- Joins a shaking tray to the bearing on its crank pin.
- Datum: the bearing's axis and the underside of the tray's carrier plate, z up.
- Bearing: double-row, 20 x 47 x 20.6 mm, its top level with z = 0. The inner ring is 28.6 mm across and rests on a 26 mm shoulder of the pin.
- Carrier: 5 mm plate with a 41 mm hole on the axis and four 4.5 mm holes at (±20, ±20), for M4 screws from above.
- Below: a flywheel's face at z = -24.
- Around: a counterweight turns on a 35.5 mm radius from z = -12 down. Higher up, the opening in the housing leaves a 36 mm radius free.
- Load: 800 N sideways, turning at 2,500 rpm, with 41 N m of tilt.
- Quantity: 600 a year.

The load travels round the outer ring, which would creep in a loose seat, so the ring is pressed in. The seat is 46.98 mm across and exactly as deep as the bearing, 20.6 mm. A lip below, open to 41 mm, catches the outer ring and stays clear of the inner ring and the pin's shoulder. The carrier closes the top, so no circlip is needed.

I turn the holder from aluminium, which keeps the shaking mass down. Seat and top face are cut in one chucking, so the bearing sits square to the carrier.

Outside it is 66 mm across. That leaves 2.5 mm to the counterweight, and about 2.7 mm of metal on either side of the four M4 threads. The length is 23 mm: the seat plus a 2.4 mm lip, ending 1 mm above the flywheel. A 0.5 mm chamfer leads the bearing in.

The model, in FreeCAD:

```python
"""Bearing holder. The crank bearing is pressed down onto its lip, and shut in by the tray carrier."""

import FreeCAD as App
import Part
from FreeCAD import Vector


def four(x, y, at=(0, 0)):
    return [(at[0] + i * x, at[1] + j * y) for j in (-1, 1) for i in (-1, 1)]


EDGE = 0.5
BEARING_D = 47
CRANK_W = 20.6
SEAT_D = BEARING_D - 0.02
HOLDER_D, HOLDER_L, HOLDER_LIP_D, HOLDER_SCREWS = 66, 23, 41, four(20, 20)

holder = Part.makeCylinder(HOLDER_D / 2, HOLDER_L, Vector(0, 0, -HOLDER_L))
holder = holder.cut(Part.makeCylinder(HOLDER_LIP_D / 2, HOLDER_L + 2, Vector(0, 0, -HOLDER_L - 1)))
holder = holder.cut(Part.makeCylinder(SEAT_D / 2, CRANK_W + 1, Vector(0, 0, -CRANK_W)))
top_edges = [e for e in holder.Edges if abs(e.CenterOfMass.z) < 0.01]
holder = holder.makeChamfer(EDGE, top_edges)
screws = [Part.makeCylinder(2, HOLDER_L + 2, Vector(x, y, -HOLDER_L - 1)) for x, y in HOLDER_SCREWS]
holder = holder.cut(screws)

result = holder
Part.show(result)
```
